The leaf of a safety fence gate is a welded frame 890 mm wide, with upright stiles of 30 mm square tube at both edges and wire mesh on one face. This part is the level member at its top and bottom. A leg with a castor bolts to the bottom one, centred 680 mm from the leaf's hinged edge. Its two M6 screws run from front to back, 60 mm apart and 12 mm above the frame's lower edge, each in a steel sleeve 8 mm across and 30 mm long.

The leaf weighs under 20 kg, and the castor carries part of that over an uneven factory floor. With two leaves in each of 40 cells, 160 pieces are needed a year.

Square tube of 30 × 2 mm matches the stiles, so the frame is flush on both faces and the mesh can be welded all round. Between the stiles the length is 890 − 60 = 830 mm, sawn square at both ends.

Two holes of 8.2 mm go right through, 620 and 680 mm from the hinged end and 3 mm off the tube's middle. They fit the 8 mm sleeves. A sleeve spans the tube's full 30 mm, so the screws tighten against it; without it they would squeeze the 2 mm walls flat and work loose as the castor rolls.

The top member gets the same holes. That keeps one part number for all four. Mild steel welds easily, and the piece is powder coated with the finished frame. The bottom member's holes are plugged for that, as a coat of 0.1 mm a side would take up the sleeves' 0.2 mm of play.

CAD program (CadQuery, mm):

```python
"""Gate rail, along z from its hinged end, which lies 30 mm in from the leaf's hinged edge; +x points down in the gate."""

import cadquery as cq

FRAME = 30
GATE_L = 890
GATE_LEG = 680
LEG_SCREWS = [(30, 12), (-30, 12)]
CRUSH_HOLE = 8.2


def square_tube(side, wall, length):
    """Along z from 0."""
    bore = (
        cq.Workplane("XY")
        .rect(side - 2 * wall, side - 2 * wall)
        .extrude(length)
        .edges("|Z")
        .fillet(1)
    )
    return (
        cq.Workplane("XY")
        .rect(side, side)
        .extrude(length)
        .edges("|Z")
        .fillet(wall + 1)
        .cut(bore)
    )


def leg_holes():
    return [(FRAME / 2 - z, GATE_LEG - FRAME + x) for x, z in LEG_SCREWS]


tube = square_tube(FRAME, 2, GATE_L - 2 * FRAME)
holes = (
    cq.Workplane("XZ")
    .pushPoints(leg_holes())
    .circle(CRUSH_HOLE / 2)
    .extrude(FRAME, both=True)
)
rail = tube.cut(holes)

result = rail
```
